- A round robot vacuum needs a lid that the owner lifts off by hand to reach dust bin and power switch.
- Datum: the robot's vertical axis, and the level of the lid's lower edge. A deck lies 2 mm below that level.
- Behind the axis the surround starts at 160 mm radius, and has a ledge at the datum level, from 150 mm out. Ahead of the axis the bumper starts at 170 mm, or 167 mm when it is pushed in. A fixed rear panel starts at a straight line 75.4 mm behind the axis. A finger scoop in it, 157 mm wide at that line and there only 2.3 mm above the level in the middle, bares the lid's edge for lifting.
- Four 6 × 3 mm magnets in the deck face up, 0.5 mm above the level: 95 mm each side and 72 ahead, 112 each side and 55 behind.
- A three-armed start key, centred 98 mm ahead, comes up through the lid. Its arms are 38.5 mm long and about 12.5 wide, one pointing back, and it moves 1.2 mm.
- Below the lid, a switch (17 × 10 mm, 8 left, 32 ahead) rises 3 mm, two 5.5 mm screw heads (138 each side, 28 behind) 2.4 mm, two small ones (100 each side, 68 behind) 1.8 mm, two more of these (13.5 each side, 90 ahead) 1.4 mm, and the bin's 10 mm long ears (34 left and 84 right, 25 behind) 1 mm.
- Top no higher than 7 mm.
- People lean on it.
- 300,000 a year.

Only 7 mm of height is allowed, so the lid is a shallow cushion, 158 mm in radius and 5.5 mm high, cut straight at 75 mm behind the axis. It is moulded in PC-ABS, which is tough enough to be dropped, and gated at the foot of the straight edge, below the finger scoop, where the rear panel hides the mark.

The skin is 3 mm thick. That leaves 2.5 mm underneath for a grid of 2 mm ribs, which end level with the edge. If someone leans on the lid, the ribs land on the deck or the bin within 2 mm. Over the switch that is too late. A pocket as deep as those for the screw heads leaves only 0.3 mm there, which less than 10 N closes, and with the grid alone the lid can then sink 1.7 mm further: leaning presses the switch and can trip it. So a 2 mm rib runs all round the switch, 24 × 18 mm inside. It reaches 1.8 mm below the edge and lands on the deck after 0.2 mm. The pocket over the switch is 0.5 mm deeper than the others and leaves 0.8 mm, so the skin inside the rib, 1.7 mm thick at its thinnest, can bend 0.6 mm more before it touches. Whether leaning can still trip the switch has to be tested.

Four bosses hold magnets of the same size as the deck's. Their faces meet 0.5 mm above the edge, and about 2 mm of skin stays over them, so nothing shows on top. The lid needs no latch.

The key's opening follows its outline with 0.5 mm of play, and its upper edge is bevelled. Shallow pockets clear the switch, 3.8 mm above the edge, and the two higher screw heads, 3.3 mm above it.

CAD program (CadQuery, mm):

```python
"""Top cover. Heights count from the floor: the lid's lower edge is at z = 91. Ahead is -y, left is +x."""

from math import cos, radians, sin, tan
import cadquery as cq


def polar(length, angle, at=(0, 0)):
    return at[0] + length * cos(radians(angle)), at[1] + length * sin(radians(angle))


def both(*places):
    return [(side * x, y) for x, y in places for side in SIDES]


SIDES = (1, -1)  # left, right
WALL = 2
THIN = 1.6
SKIN = 3
DRAFT = 0.6
HEIGHT = 98
FLANGE_TOP = 91
LID_R, LID_TOP, LID_FLAT_R, LID_SEAM = 158, 96.5, 128, 75
TRIM_AT = (0, -98)
TRIM_ARM = 38.5
TRIM_WIDTH = 12.5
TRIM_ANGLES = (90, 210, 330)
HOOD_POSTS = [(128, -56), (138, 28)]
MAGNETS = both((95, -72), (112, 55))
MAGNET_Z = 91.5
LID_RIBS = [((-x, y), (x, y)) for x, y in ((114, -50), (125, -12), (122, 14), (100, 60))] + [((x, -y), (x, 60)) for x, y in both((42, 116), (72, 100))]
ROCKER_AT = (8, -32)


def level(z, at=(0, 0)):
    """A horizontal workplane at height z."""
    return cq.Workplane("XY", origin=(at[0], at[1], z))


def outline(workplane, *corners):
    """A closed wire through corners (u, v), or (u, v, radius) where they are rounded."""
    runs = []
    for before, corner, after in zip(corners[-1:] + corners[:-1], corners, corners[1:] + corners[:1]):
        at = cq.Vector(*corner[:2])
        if len(corner) < 3:
            runs.append([at])
            continue
        back, on = (cq.Vector(*before[:2]) - at).normalized(), (cq.Vector(*after[:2]) - at).normalized()
        half, radius = back.getAngle(on) / 2, corner[2]
        runs.append([at + back * (radius / tan(half)), at + (back + on).normalized() * (radius / sin(half) - radius), at + on * (radius / tan(half))])
    last = runs[0][-1]
    path = workplane.moveTo(last.x, last.y)
    for run in runs[1:] + runs[:1]:
        if (run[0] - last).Length > 1e-5:
            path = path.lineTo(run[0].x, run[0].y)
        if len(run) == 3:
            path = path.threePointArc((run[1].x, run[1].y), (run[2].x, run[2].y))
        last = run[-1]
    return path.close()


def bar(a, b, start, end):
    """A rib between two points, along x or y."""
    middle = ((a[0] + b[0]) / 2, (a[1] + b[1]) / 2)
    return level(start, middle).rect(abs(b[0] - a[0]) + WALL, abs(b[1] - a[1]) + WALL).extrude(end - start, taper=DRAFT)


def rear(y, start, end):
    """All that lies behind y, true at start; its front leans forward by the draft."""
    lean = (end - start) * tan(radians(DRAFT))
    return cq.Workplane("YZ").polyline([(y, start), (170, start), (170, end), (y - lean, end)]).close().extrude(170, both=True)


def trim_outline(z, grow=0):
    half, corners = TRIM_WIDTH / 2 + grow, []
    for a in TRIM_ANGLES:
        tip = polar(TRIM_ARM + grow, a, TRIM_AT)
        corners += [
            (*polar(half - 0.4, a - 90, tip), half - 0.8),
            (*polar(half - 0.4, a + 90, tip), half - 0.8),
            (*polar((half + 0.8) / sin(radians(60)), a + 60, TRIM_AT), 7 - grow),
        ]
    return outline(level(z), *corners)


def crown(inset=0, radius=LID_R):
    """The cushion shape of the top."""
    profile = outline(
        cq.Workplane("YZ"),
        (0, FLANGE_TOP),
        (radius - inset, FLANGE_TOP),
        (radius - inset - 1.4, 94.2 - inset * 0.85, 3 - inset * 0.8),
        (LID_FLAT_R + 10, LID_TOP - inset, 160),
        (0, LID_TOP - inset),
    )
    return profile.revolve(360, (0, 0), (0, 1))


part = crown().cut(crown(SKIN).cut(rear(LID_SEAM - THIN, FLANGE_TOP - 1, LID_TOP)))
part = part.cut(rear(LID_SEAM, FLANGE_TOP, HEIGHT))
part = part.cut(trim_outline(LID_TOP - SKIN, 0.5).extrude(SKIN))
part = part.cut(trim_outline(LID_TOP, 2.2).extrude(-1, taper=55))

# room for screw heads
part = part.cut(level(FLANGE_TOP + 1.4).pushPoints(both(HOOD_POSTS[1])).circle(8 / 2).extrude(94.3 - FLANGE_TOP - 1.4))
# room for the switch
part = part.cut(level(FLANGE_TOP + 1.4, ROCKER_AT).rect(20, 14).extrude(94.8 - FLANGE_TOP - 1.4).edges("|Z").fillet(2))

for a, b in LID_RIBS:
    part = part.union(bar(a, b, LID_TOP - WALL, FLANGE_TOP))

# lands on the deck before the lid can press the switch
frame_top, frame_end = LID_TOP - WALL, FLANGE_TOP - 1.8
frame_height = frame_top - frame_end
widening = 2 * frame_height * tan(radians(DRAFT))
frame = level(frame_top, ROCKER_AT).rect(28, 22).extrude(-frame_height, taper=DRAFT)
frame = frame.cut(level(frame_end, ROCKER_AT).rect(24 + widening, 18 + widening).extrude(frame_height, taper=DRAFT))
part = part.union(frame)

part = part.union(level(MAGNET_Z).pushPoints(MAGNETS).circle(8.6 / 2).extrude(LID_TOP - WALL - MAGNET_Z))
part = part.cut(level(MAGNET_Z).pushPoints(MAGNETS).circle(6.1 / 2).extrude(LID_TOP - WALL - MAGNET_Z))

result = part
```
